Inside a delivery robot's base, the electronics need a floor above the battery, which must not shift sideways or hop. Heights count from the battery's top, lengths from the wheel axis, rearward positive. The battery is 150 mm wide, weighs 5.5 kg and slides out rearward; a 6 mm foam pad on it wants a third of squeeze. Chassis walls stand 196 mm apart, with 4.5 mm holes 9 mm below the datum, at -55 and 140. A 0.65 kg computer has four M4 fixings, 140 x 80 mm, centred at -23. A circuit board has six M3 fixings in two rows 112 mm apart, at 82 mm pitch across, centred at 113, and needs 8 mm of air below. There is room from -95 to a bulkhead at 190, where battery leads of 4 mm rise. The shelf goes in from behind, before the walls are joined at the top. We build 1,500 a year.

The loads are light, so 2 mm DC01, laser cut, folded and zinc plated, does it without a press tool.

The sheet's underside lies 4 mm above the battery, which squeezes the 6 mm pad by a third and leaves room for clinch nuts under the computer. Two tabs, 40 mm wide, are cut from the sheet and folded down. They reach 9 mm past the battery's top with 0.5 mm of air at each side, so it can't wander but still slides out.

Both long sides fold down 22 mm. They stiffen the shelf and carry M4 clinch nuts for screws through the walls. Over the folds it is 195.5 mm wide, 0.25 mm free at each wall. The folds start 15 mm behind the front edge, so the sheet itself, only 187.5 mm wide, enters first, and the walls, still free at the top, can give as the folds follow.

It runs from -85 to 180, which leaves 10 mm at the bulkhead for the leads. Six 4.2 mm holes take pressed-in standoffs for the board.

The model, in CadQuery:

```python
"""Shelf. It carries computer and main board, and holds the battery down between two tabs. It slides in from behind, before the chassis walls are joined at the top, so that they can give. z = 0 is the ground under the robot's wheels, 207 mm below the battery's top."""

import math
import cadquery as cq

SIDES = (1, -1)
CLINCH = {3: (4.2, 6.3, 1.5), 4: (5.4, 7.9, 2), 5: (6.4, 8.7, 2)}  # self-clinching nuts: hole, body, height
STANDOFF_HOLE = CLINCH[3][0]
THIN = 2
WALL_X = 100
SHELF_Z, SHELF_Y, SHELF_SCREW_Y, SHELF_PLAY = 211, (-85, 180), (-55, 140), 0.25
BATTERY = (150, 215, 100)
BATTERY_PLAY = 0.5
BATTERY_TAB = (40, 15)
COMPUTER_Y = -23
COMPUTER_SCREW = (70, 40)
BOARD_Y = 113
BOARD_SCREW = (82, 56)
BOARD_HOLES = [(x * BOARD_SCREW[0], y * BOARD_SCREW[1]) for x in (-1, 0, 1) for y in SIDES]


def corners(x, y):
    return [(i * x, j * y) for i in SIDES for j in SIDES]


def flange(edge, out, length, height, t):
    """A square bend and its leg, folded down. edge: the middle of the sheet's edge, on its lower face; out: 1 or -1, the way along x; height: outside."""
    plane = cq.Plane(origin=edge, xDir=(out, 0, 0), normal=(0, out, 0))
    c = math.sqrt(0.5)
    return (
        cq.Workplane(plane)
        .moveTo(0, -t)
        .threePointArc((2 * t * c, t - 2 * t * c), (2 * t, t))
        .lineTo(2 * t, height - t)
        .lineTo(t, height - t)
        .lineTo(t, t)
        .threePointArc((t * c, t - t * c), (0, 0))
        .close()
        .extrude(length / 2, both=True)
    )


COMPUTER_SCREWS = [(x, COMPUTER_Y + y) for x, y in corners(*COMPUTER_SCREW)]
SHELF_SCREW_Z = SHELF_Z - 13

half, middle, (width, drop) = WALL_X - 3 * THIN - SHELF_PLAY, sum(SHELF_Y) / 2, BATTERY_TAB
root = BATTERY[0] / 2 + BATTERY_PLAY + 2 * THIN
sheet = cq.Workplane("XY", origin=(0, 0, SHELF_Z))

shelf = (
    sheet.center(0, middle)
    .rect(2 * half, SHELF_Y[1] - SHELF_Y[0])
    .extrude(THIN)
    .edges("|Z")
    .fillet(3)
)

# windows around the battery's tabs, and the tabs' roots
windows = (
    sheet.pushPoints([(s * (root - drop / 2 - THIN), COMPUTER_Y) for s in SIDES])
    .rect(drop + 10, width + 4 * THIN)
    .extrude(THIN)
    .edges("|Z")
    .fillet(1.5)
)
roots = (
    sheet.pushPoints([(s * (root + THIN), COMPUTER_Y) for s in SIDES])
    .rect(2 * THIN, width)
    .extrude(THIN)
)
shelf = shelf.cut(windows).union(roots)

for s in SIDES:
    shelf = shelf.union(flange((s * half, middle, SHELF_Z), s, SHELF_Y[1] - SHELF_Y[0] - 30, 22, THIN))
    shelf = shelf.union(flange((s * root, COMPUTER_Y, SHELF_Z), -s, width, drop, THIN))

# holes for the board's standoffs, the computer's nuts and the nuts in the side flanges
board_holes = (
    sheet.pushPoints([(x, BOARD_Y + y) for x, y in BOARD_HOLES])
    .circle(STANDOFF_HOLE / 2)
    .extrude(THIN)
)
computer_holes = sheet.pushPoints(COMPUTER_SCREWS).circle(CLINCH[4][0] / 2).extrude(THIN)
side_holes = (
    cq.Workplane("YZ", origin=(0, 0, SHELF_SCREW_Z))
    .pushPoints([(y, 0) for y in SHELF_SCREW_Y])
    .circle(CLINCH[4][0] / 2)
    .extrude(WALL_X, both=True)
)
shelf = shelf.cut(board_holes).cut(computer_holes).cut(side_holes)

result = shelf
```
